Eight ultrasonic transducers sit behind holes in a curved band under a robot's deck. Each needs something behind it that presses it forward through a foam ring. That makes 160 a year.

Datum: the transducer's axis, at the plane where the foam is pressed.
- The foam ring is 43 outside and 33 inside, 4 thick when free; this plane squeezes it to 2.7.
- The transducer's 32 mm back, with two terminals, sticks out 3.3 behind the plane and must stay reachable.
- The deck's flat underside is 24 above the axis. It has M3 threads 12 to each side and 11 behind the plane, reached from below.
- The neighbours are the same units. Six sit on the band's arc, each turned from the next by 15.5 degrees about a vertical axis 204 behind the plane. Beyond each end of the arc sits one more, on the band's straight side: from the arc's last unit it is turned by 51.25 degrees, and its datum lies 47.8 to the side and 19.1 behind the plane.
- The load is only the foam's push. Dry indoor use.

The foam pushes forward and the only fixing is overhead, so an L of sheet does the job: an upright that presses the ring, and a flange that screws up under the deck. I cut it from 1.52 mm 5052 by laser and bend it once. At 160 a year that is still cheaper than paying for a stamping tool.

The upright has a 33 mm hole, the ring's own bore, so the 32 mm back and its terminals pass through. It reaches 23 mm below the axis, and its lower corners are rounded to 21.5 mm, following the ring.

The flange runs 18 mm back, with two 3.4 mm holes for M3 screws. Neighbours converge towards the rear: on the arc, at 18 mm back, each has 25 mm of room to either side of its middle. So the retainer is 46 mm wide. The flange's rear corners are cut off by 8 mm because of the side units: at the arc's ends, square flanges would overlap by 3.6 mm, and the cut ones clear each other by 2.3 mm.

CAD program (CadQuery, mm):

```python
"""Sonar retainer. The origin lies on the transducer's axis, in the face that presses its ring.

Here y points up to the deck and z forward.
"""

import cadquery as cq

THIN_T = 1.52
THIN_R = 2
CLEAR = {3: 3.4, 4: 4.5, 5: 5.5, 10: 10.5}
SONAR_DROP = 24
SONAR_D = 43
RING_BORE = 33
RETAINER_W, RETAINER_H, RETAINER_FLANGE, RETAINER_SCREWS = 46, 47, 18, ((-12, -11), (12, -11))

bend = THIN_R + THIN_T
retainer = (
    cq.Workplane("YZ")
    .moveTo(SONAR_DROP - RETAINER_H, 0)
    .lineTo(SONAR_DROP - bend, 0)
    .tangentArcPoint((SONAR_DROP, -bend), relative=False)
    .lineTo(SONAR_DROP, -RETAINER_FLANGE)
    .lineTo(SONAR_DROP - THIN_T, -RETAINER_FLANGE)
    .lineTo(SONAR_DROP - THIN_T, -bend)
    .tangentArcPoint((SONAR_DROP - bend, -THIN_T), relative=False)
    .lineTo(SONAR_DROP - RETAINER_H, -THIN_T)
    .close()
    .extrude(RETAINER_W / 2, both=True)
)
retainer = retainer.edges("|Z").edges("<Y").fillet(SONAR_D / 2)
retainer = retainer.edges("|Y").edges("<Z").chamfer(8)
retainer = retainer.faces(">Z").workplane(origin=(0, 0, 0)).hole(RING_BORE)

screws = (
    cq.Workplane("XZ", origin=(0, SONAR_DROP, 0))
    .pushPoints(RETAINER_SCREWS)
    .circle(CLEAR[3] / 2)
    .extrude(THIN_T)
)

result = retainer.cut(screws)
```
